All protective earths in a hardwired rack panel meet at one bar beside the field terminals.

What it must take:

- three earth conductors from the installer, 6 to 16 mm², stripped but without lugs, each clamped separately by a screwdriver from above;
- four factory earth leads with M4 ring lugs 8 mm wide, which the installer has no need to disturb;
- two standoffs, 120 mm apart, each with an M4 thread, 8 mm above the floor's underside.

The bar lies under a cover, with about 75 mm free above the standoffs. The connections must hold indoors for the life of the panel. Quantity: 2,000 a year, without special tooling.

Bare conductors and ring lugs need different terminals, so the bar has both. Three 6 mm tunnels run across it, each with an M5 screw from above that presses the strands onto the tunnel's floor. Four tapped M4 holes take the lugs.

The tunnels set the height. They are centred 4.5 mm up, which leaves 1.5 mm of metal below. Above them the M5 screws need 1.5 diameters, 7.5 mm, of thread. That adds up to 15 mm. The bar is 10 mm wide.

Ways are 15 mm apart. The three tunnels are next to each other, with one lug way on one side and three on the other. Fixing holes of 4.5 mm lie at ±60 mm, beyond the last ways, so no earth depends on a mounting screw. Overall length is 134 mm.

Brass bar is sawn, drilled and tapped, and then tinned for lasting contact. The tunnels are drilled first, so that the screw holes break into them.

The model, in CadQuery:

```python
"""Earth bar. z = 0 is its underside, which rests on the standoffs, 8 mm above the floor's underside."""

import cadquery as cq

CLEAR_M4 = 4.5
BAR_PITCH = 15
BAR_END = 7
EARTH_WAYS = [(k - (7 - 1) / 2) * BAR_PITCH for k in range(7)]
EARTH_FIXING = 2 * (EARTH_WAYS[-1] + BAR_PITCH)
EARTH_W, EARTH_H, TUNNEL_D, TUNNEL_Z = 10, 15, 6, 4.5  # pillar terminals with M5 screws, for 6 to 16 mm2
FIELD_WAYS, LEAD_WAYS = EARTH_WAYS[1:4], EARTH_WAYS[:1] + EARTH_WAYS[4:]  # for the installer's three earths, and for the harness


def terminal_bar(ways, fixing, width, height):
    return (
        cq.Workplane("XY")
        .box(fixing + 2 * BAR_END, width, height, centered=(True, True, False))
        .faces(">Z")
        .workplane(origin=(0, 0, height))
        .pushPoints([(x, 0) for x in ways])
        .hole(4)  # tapped
        .pushPoints([(s * fixing / 2, 0) for s in (-1, 1)])
        .hole(CLEAR_M4)
    )


tunnels = (
    cq.Workplane("XZ", origin=(0, 0, TUNNEL_Z))
    .pushPoints([(x, 0) for x in FIELD_WAYS])
    .circle(TUNNEL_D / 2)
    .extrude(EARTH_W / 2, both=True)
)

result = (
    terminal_bar(LEAD_WAYS, EARTH_FIXING, EARTH_W, EARTH_H)
    .cut(tunnels)
    .faces(">Z")
    .workplane(origin=(0, 0, EARTH_H))
    .pushPoints([(x, 0) for x in FIELD_WAYS])
    .hole(5, EARTH_H - TUNNEL_Z)  # tapped
)
```
